A coil spring presses a robot's brush deck to the floor, and each of its ends needs a seat. The spring is 50 mm outside, of 3.5 mm wire, so 43 mm inside. It stands between two parallel steel plates, each 4.76 mm thick with an M5 thread on the spring's axis.

The force is 101 N in work and 149 N with the deck lifted. As the deck moves, the lower plate also shifts sideways by about 2 mm, and the spring must stay in place. Spray and grit get in. The far side of each plate must stay flush. The same piece should serve top and bottom: 3,000 a year.

The spring only needs a flat to press on and something inside it to stop it walking. A 52 mm flange, 2.5 mm thick, gives the flat. A spigot 9.5 mm high and 42.4 mm across at its root fits the 43 mm coil with 0.6 mm of play, and its chamfered tip guides the coil on.

At 149 N the coil presses on the flange with only about 0.3 MPa, so plastic will do. PA6 stands wear from the moving wire and doesn't rust. Injection moulding suits 3,000 a year. The spigot is a thin ring of about 2 mm instead of a solid plug, which keeps the walls even and avoids sink marks.

In the middle, a boss 3.8 mm high carries the screw's head. An M5 x 8 screw then enters the 4.76 mm plate by 4.2 mm and stays flush behind it.

CAD program (FreeCAD, mm):

```python
"""Spring seat."""

import FreeCAD as App
import Part
from FreeCAD import Vector

CLEAR = {3: 3.4, 4: 4.5, 5: 5.5, 6: 6.6, 8: 9}
SPRING_D = 50
SPRING_WIRE = 3.5
SEAT_FLANGE, SEAT_BOSS, SEAT_H = 2.5, 3.8, 12
SPIGOT_R = SPRING_D / 2 - SPRING_WIRE - 0.3
SPRING_SEAT = [(CLEAR[5] / 2, 0), (SPRING_D / 2 + 1, 0), (SPRING_D / 2 + 1, SEAT_FLANGE), (SPIGOT_R, SEAT_FLANGE), (SPIGOT_R - 0.2, SEAT_H - 1), (SPIGOT_R - 1, SEAT_H), (SPIGOT_R - 1.9, SEAT_H), (SPIGOT_R - 2.1, SEAT_FLANGE),
               (8, SEAT_FLANGE), (6, SEAT_BOSS), (CLEAR[5] / 2, SEAT_BOSS)]

points = [Vector(r, 0, z) for r, z in SPRING_SEAT]
profile = Part.Face(Part.makePolygon(points + points[:1]))
piece = profile.revolve(Vector(0, 0, 0), Vector(0, 0, 1), 360)

result = piece
Part.show(result)
```
